This is the leaning upper piece of a strut that carries the robot's tower. Four go into each robot, 240 a year.

Below it stands an upright post of 304 stainless tube, 40 × 20 mm with a 3 mm wall, its 40 mm side across the lean. The post ends in a cut 16 degrees from level; call the point on its axis there the knee. Above, the leg is welded to the underside of a level plate, 126 mm higher than the knee. It must arrive there 78.7 mm further inward.

A plastic trim covers the outer face. Two M3 screws hold it, 40 and 105 mm up the leg's axis from the knee, and reach 4 mm beyond that face. Nobody can get inside the leg once it is welded.

Expect 180 N downward and 20 N·m in the plane of the lean. It is used outdoors.

A run of 78.7 mm over a rise of 126 is a lean of 32 degrees, so the leg is 126 / cos 32° = 148.6 mm long on its axis.

I use the post's own tube, 40 × 20 × 3 in 304. The two outlines then match at the knee and weld edge to edge. The bending stress is 20,000 / 1,890 = 11 MPa, far below what the steel takes.

The ends are sawn at different angles. The lower cut is 16 degrees off square, to mirror the post's mitre. The upper one is 32 degrees off square, so that it lies flat against the level plate. That makes the outer face 145 mm long and the inner one 152.

The trim's screws can't have nuts, since the inside is closed. Two M3 threads are tapped straight through the outer wall, and 3 mm of steel gives six turns.

CAD program (CadQuery, mm):

```python
"""Strut leg. Along z from the knee, with its outer face toward -y."""

import math
import cadquery as cq

STRUT_W, STRUT_T, STRUT_WALL, STRUT_LEAN, STRUT_PLATE = 40, 20, 3, 32, 8
KNEE_Z = 356
TRIM_SCREWS = (40, 105)
TOWER_PLATE_Z = 490
STRUT_RISE = TOWER_PLATE_Z - STRUT_PLATE - KNEE_Z

REAR = "XZ"  # sketches in x and z; its normal points to -y, out through the leg's outer face
LEG_L = STRUT_RISE / math.cos(math.radians(STRUT_LEAN))


def box_tube(w, h, wall, z0, length):
    base = cq.Workplane("XY", origin=(0, 0, z0))
    outer = base.rect(w, h).extrude(length).edges("|Z").fillet(wall + 0.5)
    inner = base.rect(w - 2 * wall, h - 2 * wall).extrude(length).edges("|Z").fillet(0.5)
    return outer.cut(inner)


# side view of the leg between its two mitred ends, wider than the tube
knee_slope = STRUT_T * math.tan(math.radians(STRUT_LEAN / 2))
top_slope = STRUT_T * math.tan(math.radians(STRUT_LEAN))
mitres = (
    cq.Workplane("YZ")
    .polyline([
        (-STRUT_T, -knee_slope),
        (STRUT_T, knee_slope),
        (STRUT_T, LEG_L + top_slope),
        (-STRUT_T, LEG_L - top_slope),
    ])
    .close()
    .extrude(STRUT_W, both=True)
)

screw_holes = (
    cq.Workplane(REAR)
    .pushPoints([(0, s) for s in TRIM_SCREWS])
    .circle(3 / 2)
    .extrude(STRUT_T)
)

leg = (
    box_tube(STRUT_W, STRUT_T, STRUT_WALL, -20, LEG_L + 40)
    .intersect(mitres)
    .cut(screw_holes)
)

result = leg
```
